Cables run through an open channel in a machine base. This part roofs the channel against sawdust and dropped screws.

- Two parallel steel tubes, each 140 mm wide with 10 mm corner radii, form the channel. They stand 290 mm apart, and 570 mm over the outer faces, with their tops level.
- Lengthwise it closes the 779 mm from the bed's side to the edge of a column pad. The bed's side is a tube too, level with the other two and with the same corner radii; the outer 42 mm of its top are free.
- A cylinder on the moving table sweeps past 10 mm above the tube tops and must not touch.
- A fitter may stand on it: 1 kN at the middle.
- It stays on for the machine's life and is painted with the base.
- Make 120 a year.

The passing cylinder leaves 10 mm of height, so ribs or upturned edges on top are out. A flat plate can carry the fitter by its thickness alone.

The corner radii put the flat tops 310 mm apart. Over that span, 1 kN at the middle gives 77,500 N mm. Taking a strip as wide as the span, 4 mm plate sees 77,500 / (310 x 4² / 6) = 94 MPa, well below the 235 MPa of S235. At 2 mm it would be 375 MPa and the plate would stay bent. The 4 mm leaves 6 mm under the cylinder.

I make it 542 mm wide. Each long edge then lies 14 mm inside the tube's outer face, 4 mm past the corner radius, so it rests on flat steel and leaves a ledge for a fillet weld. A plain laser-cut rectangle does the job, with no holes in it for dust to pass.

A length of 779 mm is too short. The plate would end above the round corner of the bed's tube and leave a slot 4.1 mm wide across the channel, where sawdust falls in. So I make it 14 mm longer at the bed's end, 793 mm in all. It lies 4 mm onto that tube's flat top and is welded there too, with 28 mm of the free 42 mm left for the weld. Where the plate crosses the welds between the tubes, they are ground flush first, so that it lies flat.

The part in CadQuery (millimetres):

```python
"""Base deck."""

import cadquery as cq

TUBE_W = 140
BED_X = 565
BED_HALF = BED_X + TUBE_W / 2
PAD_X = 1628
PAD_L = 428
BED_LAP = 14  # over the bed tube's corner radius of 10 and onto its flat top
BASE_DECK_L, BASE_DECK_W, BASE_DECK_T = PAD_X - PAD_L / 2 - BED_HALF + BED_LAP, 542, 4


def make_base_deck():
    return cq.Workplane("XY").box(
        BASE_DECK_L, BASE_DECK_W, BASE_DECK_T, centered=(True, True, False)
    )


result = make_base_deck()
```
